- What it does: carries the lower end of a robot arm's spring balancer on a lug beside the shoulder.
- Stack from the lug's outer face inward: lug, 33 mm thick with a 30 mm bore; spacer ring, 1.5 mm; needle bearing's inner ring, 30 mm bore and 18 mm wide; then a guide washer.
- An M12 bolt through the middle must clamp this whole stack.
- Pull: 7.7 kN at most, across the bearing's middle, swinging with the arm.
- Fitting: pushed in from the lug's outer side by hand, while the balancer is held at length.
- Dust outside, grease in the bearing.
- One for each arm, 200 a year.

Fitting by hand rules out a press fit, so the journal is turned to 29.98 mm for the 30 mm bores. The 0.02 mm of play stays, since the bolt clamps only along the pin, but its grip on the inner ring's ends keeps that ring from creeping round the journal.

The pin stands out of the lug like a short beam. From the lug's face to the bearing's middle is 1.5 + 9 = 10.5 mm, so 7.7 kN bend it with 81 N m. The section, 30 mm with a 13.5 mm hole, sees about 32 MPa. Plain C45 is ample and needs no hardening, because the needles run on their own inner ring.

A head of 42 × 5 mm stops the pin against the lug. The journal is 51.5 mm long, 1 mm less than the stack. The washer therefore lands on the inner ring and not on the pin's end, and the bolt really clamps ring, spacer and lug. The pin is turned from bar.

The part in CadQuery (millimetres):

```python
"""Anchor pin. z runs inward from the head's outer face; the lug's outer face lies at z = 5."""

import cadquery as cq

CLEAR = {3: 3.4, 4: 4.5, 5: 5.5, 6: 6.6, 8: 9, 10: 11, 12: 13.5, 16: 17.5}
LEAD_IN = 0.8
TIGHT = 0.02  # comes off the journal, so that it slides in by hand

NEEDLE_4906 = (30, 47, 18)
PLATE_THICK = 30
ANCHOR_THICK = PLATE_THICK + 3
HANGER_THICK = 20
HANGER_FLOAT = 0.5
HANGER_STEP = (HANGER_THICK - NEEDLE_4906[2]) / 2 + HANGER_FLOAT  # on each side of the bearing's inner ring, which is clamped
JOURNAL_SHORT, ANCHOR_HEAD = 1, 5
ANCHOR_STACK = ANCHOR_HEAD + ANCHOR_THICK + HANGER_STEP + NEEDLE_4906[2]

length = ANCHOR_STACK - JOURNAL_SHORT

head = cq.Workplane("XY").circle(42 / 2).extrude(ANCHOR_HEAD).edges("%CIRCLE").chamfer(LEAD_IN)
journal = (
    cq.Workplane("XY")
    .circle((NEEDLE_4906[0] - TIGHT) / 2)
    .extrude(length)
    .edges(">Z")
    .chamfer(LEAD_IN)
)

result = (
    head.union(journal)
    .faces(">Z")
    .workplane(origin=(0, 0, length))
    .hole(CLEAR[12])
    .faces("<Z or >Z")
    .edges(cq.selectors.RadiusNthSelector(0))
    .chamfer(LEAD_IN)
)
```
